This part closes the underside of a quadcopter's centre. It holds the roots of four arms, 6 mm thick and 15.5 mm wide, up against a 3 mm plate above them. The arms leave at 45 degrees.

From the frame's centre, with x forward:

- M3 arm screws at (±31.8, ±31.8) and (±8, ±19.5), and M3 post screws at (±31.5, ±16). All enter from below, and their 5.7 mm heads bear on this part.
- Board screws at (±15.25, ±15.25). Their 5.7 mm heads must pass through this part and seat on the plate above.

The arm screws are 14 mm long and must also fill a nut that stands 1.5 mm above the upper plate. The upper plate supports each arm out to 52.5 mm from the centre. Full thrust presses each root's inner end down with about 50 N. The part faces wet grass and stones. We need 1,000 a year.

The screw length sets the thickness: 14 − 6 − 3 − 1.5 leaves 3.5 mm. I take 3 mm sheet, so each screw passes its nut by 0.5 mm.

The part is flat and full of holes, so it is drilled and routed from phenolic laminate, which is light and doesn't rust.

Four lobes follow the arms to 52.5 mm, the same reach as the plate above, so both faces of a root are covered. Between the lobes the sides curve in with a 32 mm radius, which saves weight where no arm lies. The whole measures about 80 mm square.

Screw holes are 3.2 mm, with a 0.3 mm lead-in on the face where the screws enter. The board screws get 6.2 mm holes, so their heads pass with 0.25 mm all round. A 6 mm hole at the centre drains water.

CAD program (build123d, mm):

```python
"""Clamp plate. Its upper face, from which the screws go in, is the frame's underside."""

from math import cos, radians, sin, sqrt
from build123d import *

CLAMP_T = 3
M3_CLEAR = 3.2
LEAD_IN = 0.3
ARM_ANGLE = 45
LOBE_R, LOBE_W, LOBE_CHAMFER = 52.5, 15.5, 3.5
LOBE_HALF = LOBE_W / 2
WAIST_Y, WAIST_RADIUS = 25, 32
SHOULDER_X, SHOULDER_Y = 36, 13.5  # the rear arms and the clamp plate repeat it aft
OUTER_SCREW_R = 45
INNER_SCREW = (8, 19.5)
STACK_FORK_W = 6.2  # clears the head of a stack screw
MID_POST = (31.5, 16)
STACK_PITCH = 30.5  # the 30.5 x 30.5 board stack, M3
CLAMP_DRAIN_D = 6
CLAMP_END_X = 32
QUARTERS = ((1, 1), (-1, 1), (-1, -1), (1, -1))


def on_arm(along, across=0):
    """The frame's x, y of a place on the front left arm."""
    c, s = cos(radians(ARM_ANGLE)), sin(radians(ARM_ANGLE))
    return along * c - across * s, along * s + across * c


def all_quarters(*places):
    return [(i * x, j * y) for i, j in QUARTERS for x, y in places]


def mirrored_aft(corners):
    return [(-x, y, r) for x, y, r in reversed(corners)]


def mirrored_right(corners):
    return [(x, -y, r) for x, y, r in reversed(corners) if y]


def shape(corners):
    """The face inside an outline."""
    with BuildSketch(mode=Mode.PRIVATE) as sketch:
        with BuildLine():
            FilletPolyline([(x, y) for x, y, _ in corners], radius=[r for _, _, r in corners], close=True)
        make_face()
    face = sketch.face()
    return face if face.normal_at().Z > 0 else -face


def symmetric(left):
    """The face whose left half has this outline."""
    return shape(left + mirrored_right(left))


ARM_SCREWS = all_quarters(on_arm(OUTER_SCREW_R), INNER_SCREW)
MID_POSTS = all_quarters(MID_POST)
STACK_HOLES = all_quarters((STACK_PITCH / 2, STACK_PITCH / 2))
LOBE_FLANK = LOBE_HALF * sqrt(2)
SHOULDER = (SHOULDER_X, SHOULDER_X - LOBE_FLANK, 4)
WAIST = (WAIST_Y - LOBE_FLANK, WAIST_Y, WAIST_RADIUS)
LOBE = [
    SHOULDER,
    (*on_arm(LOBE_R - LOBE_CHAMFER, -LOBE_HALF), 2),
    (*on_arm(LOBE_R, LOBE_CHAMFER - LOBE_HALF), 2),
    (*on_arm(LOBE_R, LOBE_HALF - LOBE_CHAMFER), 2),
    (*on_arm(LOBE_R - LOBE_CHAMFER, LOBE_HALF), 2),
    WAIST,
]
CLAMP_EDGE = [(CLAMP_END_X, SHOULDER_Y - (SHOULDER_X - CLAMP_END_X), 3), (SHOULDER_X, SHOULDER_Y, 1.5), *LOBE]

with BuildPart() as plate:
    with BuildSketch():
        add(symmetric(CLAMP_EDGE + mirrored_aft(CLAMP_EDGE)))
        Circle(CLAMP_DRAIN_D / 2, mode=Mode.SUBTRACT)
    extrude(amount=CLAMP_T)
    with Locations(Plane.XY.offset(CLAMP_T)), Locations(*ARM_SCREWS, *MID_POSTS):
        CounterSinkHole(M3_CLEAR / 2, M3_CLEAR / 2 + LEAD_IN, counter_sink_angle=90)
    with Locations(*STACK_HOLES):  # the stack screws go in through these
        Hole(STACK_FORK_W / 2)

result = plate.part
```
